Design the outer half of a toy figure's right arm, which is hollow, bent at the elbow and ends in a closed fist. Datum: the point where the shoulder rod's axis crosses the seam plane between the two halves.

The arm's outline in the seam runs from 21.5 mm above the datum to 101 mm below it, and is at most 42 mm across. The inner half has a flat flange, 0.3 mm thick, that stands 0.85 mm outside this outline all round. The two halves must be joined there for good, with no raw edge left for a child to touch.

The shoulder rod ends in a 3 mm tip. Its axis leans 9° downward on the way out, measured from square to the seam. A 5 mm domed cap on the tip keeps the arm on; it needs a face square to the rod, 17.5 mm out from the datum. The carton leaves 25 mm outside the seam at the fist. The toy, 6.4 N, gets picked up by this arm. 50,000 a year.

A thin hollow shape with one open side is a drawing job: 0.3 mm DC01, drawn, trimmed, pierced and lacquered. The half is up to 20 mm deep, and 16.5 at the fist, where 25 mm is allowed. Its rounded section stiffens the thin wall.

The joint uses the rim itself. It is drawn as a skirt that slips over the inner half's flange, and is then folded round behind it. The finished seam stands 1.3 mm out and encloses the flange's edge, so no other fastener is needed.

At the shoulder a flat, 5.6 mm across, is sunk into the dome at 17.5 mm. It lies square to the rod, not to the seam, so that the cap bears all round. Its hole is 3.15 mm, for 0.15 mm of play on the tip.

Shallow finger grooves, 0.5 to 0.8 mm deep, and a crease at the elbow are pressed in with the form.

CAD program (CadQuery, mm):

```python
"""Right arm outer."""

import math
import cadquery as cq

TIN = 0.3
PIN_PLAY = 0.15
ROD_TIP = 3
ARM = [  # in the seam: y and height of the front edge and of the rear edge; then the depths of the outer and the inner half
    (-2, 21.5, 0, 21.5, 1, 0.5), (-5.5, 21, 3.5, 21, 3.5, 2.5), (-10.5, 18.5, 8.5, 18.5, 7.5, 5), (-15, 13.5, 13, 13.5, 12, 7.5),
    (-18.5, 4, 18, 3, 16.5, 9.5), (-19, -6, 22, -7, 19.5, 11), (-15.5, -15.5, 26, -17, 20, 12), (-9.5, -24.5, 30, -25.5, 20, 12),
    (-3.5, -32, 33, -33, 19, 12.5), (0, -39, 34.5, -41, 18, 13.5), (-0.5, -48.5, 32.5, -53, 17.5, 14.5), (-1.5, -57, 29.5, -64, 16, 15),
    (-3, -64, 25, -72.5, 14, 14.5), (-4, -67, 21, -78, 12.5, 14), (-8, -71.5, 19, -82.5, 15, 15.5), (-13, -80.5, 18, -89, 16.5, 16),
    (-16, -88.5, 15, -95, 16.5, 15), (-14.5, -94, 11.5, -99, 12.5, 12), (-9.5, -97.5, 6.5, -100.5, 7, 6.5), (-4.5, -99.5, 1.5, -100.8, 2.5, 2.5),
    (-2.5, -100.3, -1, -100.6, 0.6, 0.5)]
FINGERS = [[(-6.5, -83, 2.4, -0.5), (-11.5, -97, 2.4, -0.8)], [(1.5, -86, 2.4, -0.5), (-3, -101, 2.4, -0.8)], [(9, -89, 2.4, -0.5), (5.5, -102, 2.4, -0.8)]]
ELBOW_CREASE = [(0, -40, 5, -1.2), (5, -40.5, 5, -1.2), (13, -41, 4.5, -0.2)]
ARM_X, ARM_TILT, ARM_FULL = 54.5, 9, (2.4, 3)
ARM_SEAT_OUT = 72  # flat square to the shoulder rod
SEAM = 1.3
DOME_D = 5


def polar(length, angle):
    return length * math.cos(math.radians(angle)), length * math.sin(math.radians(angle))


ROD = cq.Plane((0, 0, 0), (0, 1, 0), (1, 0, -math.tan(math.radians(ARM_TILT))))  # in an arm: square to the shoulder rod


def eased(rows, count):
    """Rows at even steps, on curves that pass through the given ones and never overshoot them."""
    steps = [math.dist(a, b) for a, b in zip(rows, rows[1:])]
    rates = [[(v - u) / h for u, v in zip(a, b)] for a, b, h in zip(rows, rows[1:], steps)]
    slopes = [rates[0], *([2 * p * q / (p + q) if p * q > 0 else 0 for p, q in zip(a, b)] for a, b in zip(rates, rates[1:])), rates[-1]]
    run, out = [0], []
    for step in steps:
        run.append(run[-1] + step)
    for i in range(count):
        s = run[-1] * i / (count - 1)
        k = min(sum(r <= s for r in run), len(steps)) - 1
        t, h = (s - run[k]) / steps[k], steps[k]
        out.append([(1 + 2 * t) * (1 - t) ** 2 * a + t * (1 - t) ** 2 * h * p + t * t * (3 - 2 * t) * b + t * t * (t - 1) * h * q
                    for a, b, p, q in zip(rows[k], rows[k + 1], slopes[k], slopes[k + 1])])
    return out


def arch(half, high, full, count):
    """Points at even steps from (half, 0) over the crown toward (-half, 0). full: 2 an ellipse, 4 nearly square."""
    ways = [polar(1, k) for k in range(181)]
    fine = [(half * c * r, high * s * r) for c, s in ways for r in [(abs(c) ** full + abs(s) ** full) ** (-1 / full)]]
    return eased(fine, count + 1)[:-1]


def normal(rings, i, j):
    ring, before, after = rings[i], rings[max(i - 1, 0)], rings[min(i + 1, len(rings) - 1)]
    a = [q - p for p, q in zip(ring[j - 1], ring[(j + 1) % len(ring)])]
    b = [q - p for p, q in zip(before[j], after[j])]
    square = [a[k - 2] * b[k - 1] - a[k - 1] * b[k - 2] for k in range(3)]
    return [v / math.hypot(*square) for v in square]


def pushed(rings, by):
    """The skin moved outward: by a distance, or by a relief that is a function of the point."""
    return [[[p + n * far for far in [by(*point) if callable(by) else by] for p, n in zip(point, normal(rings, i, j))]
             for j, point in enumerate(ring)] for i, ring in enumerate(rings)]


def closed_spline(points):
    edge = cq.Edge.makeSpline(points, periodic=True, parameters=list(range(len(points) + 1)))
    return cq.Wire.assembleEdges([edge])


def lofted(rings, start):
    """The solid in a skin, closed by flat ends. start: the point of each ring at which the loft closes."""
    rings = [[cq.Vector(*p) for p in ring[start:] + ring[:start]] for ring in rings]
    for end in (0, -1):
        ring = rings[end]
        middle = sum(ring, cq.Vector()) * (1 / len(ring))
        square = sum(((a - middle).cross(b - middle) for a, b in zip(ring, ring[1:] + ring[:1])), cq.Vector()).normalized()
        rings[end] = [p - square * (p - middle).dot(square) for p in ring]
    return cq.Solid.makeLoft([closed_spline(ring) for ring in rings])


def nearest(line, u, v):
    """How far (u, v) is from a line of points, and the line's other values there."""
    best = (math.inf, ())
    for a, b in zip(line, line[1:]):
        du, dv = b[0] - a[0], b[1] - a[1]
        t = min(max(((u - a[0]) * du + (v - a[1]) * dv) / (du * du + dv * dv), 0), 1)
        if (far := math.hypot(u - a[0] - t * du, v - a[1] - t * dv)) < best[0]:
            best = (far, [p + t * (q - p) for p, q in zip(a[2:], b[2:])])
    return best


def stroke(line, u, v):
    """The relief at (u, v) of a soft ridge or furrow along a line of (u, v, radius, relief)."""
    far, (radius, relief) = nearest(line, u, v)
    return relief * max(1 - (far / radius) ** 2, 0) ** 2


def ramp(t):
    t = min(max(t, 0), 1)
    return t * t * (3 - 2 * t)


RIM_FOLDED = [(-2 * TIN, SEAM - TIN / 2), (-1.5 * TIN, SEAM), (TIN / 2, SEAM), (TIN, SEAM - TIN / 2)]
FOLD_ROOM = [(-TIN, SEAM - TIN), (0, SEAM - TIN)]
FOLD_MOUTH = [(-2 * SEAM, TIN), (-TIN / 2, TIN)]


def arm_rings():
    rings = []
    for y0, z0, y1, z1, outer, inner in eased(ARM, 64):
        half = math.hypot(y1 - y0, z1 - z0) / 2
        section = arch(half, outer, ARM_FULL[0], 32) + [(-u, -x) for u, x in arch(half, inner, ARM_FULL[1], 32)]
        rings.append([(x, (y0 + y1 + (y1 - y0) * u / half) / 2, (z0 + z1 + (z1 - z0) * u / half) / 2) for u, x in section])
    return pushed(rings, lambda x, y, z: sum(stroke(line, y, z) for line in (*FINGERS, ELBOW_CREASE)) * ramp(abs(x) / 4))


ARM_RINGS = arm_rings()


def arm_outline(x, grow):
    rim = [ring[0][1:] for ring in ARM_RINGS] + [ring[len(ring) // 2][1:] for ring in ARM_RINGS[::-1]]
    ways = [(cq.Vector(*after) - cq.Vector(*before)).normalized() for before, after in zip(rim[-1:] + rim, rim[1:] + rim[:1])]
    return closed_spline([cq.Vector(x, y - grow * way.y, z + grow * way.x) for (y, z), way in zip(rim, ways)])


def arm_layer(steps):
    """A slab in the seam; at each step's x it is so much larger than the arm."""
    return cq.Solid.makeLoft([arm_outline(*step) for step in steps], True)


def arm_form(inset):
    radius = DOME_D / 2 + 0.3 + 0.4 * inset
    seat = ROD.toWorldCoords((0, 0, ARM_SEAT_OUT - ARM_X - inset))
    return (
        cq.Workplane(obj=lofted(pushed(ARM_RINGS, -inset), 48))
        .cut(cq.Workplane(obj=cq.Solid.makeCone(radius, radius + 4, 4, seat, ROD.zDir)))
    )


def make_left_arm_outer():
    outer_side = cq.Workplane("YZ", origin=(TIN / 2, 0, 0)).rect(300, 300).extrude(50)
    rod_hole = cq.Workplane(ROD).circle((ROD_TIP + PIN_PLAY) / 2).extrude(30)
    half = arm_form(0).intersect(outer_side).union(cq.Workplane(obj=arm_layer(RIM_FOLDED)))
    for room in (FOLD_ROOM, FOLD_MOUTH):
        half = half.cut(cq.Workplane(obj=arm_layer(room)))
    return half.cut(arm_form(TIN)).cut(rod_hole)


result = make_left_arm_outer().mirror("YZ")
```
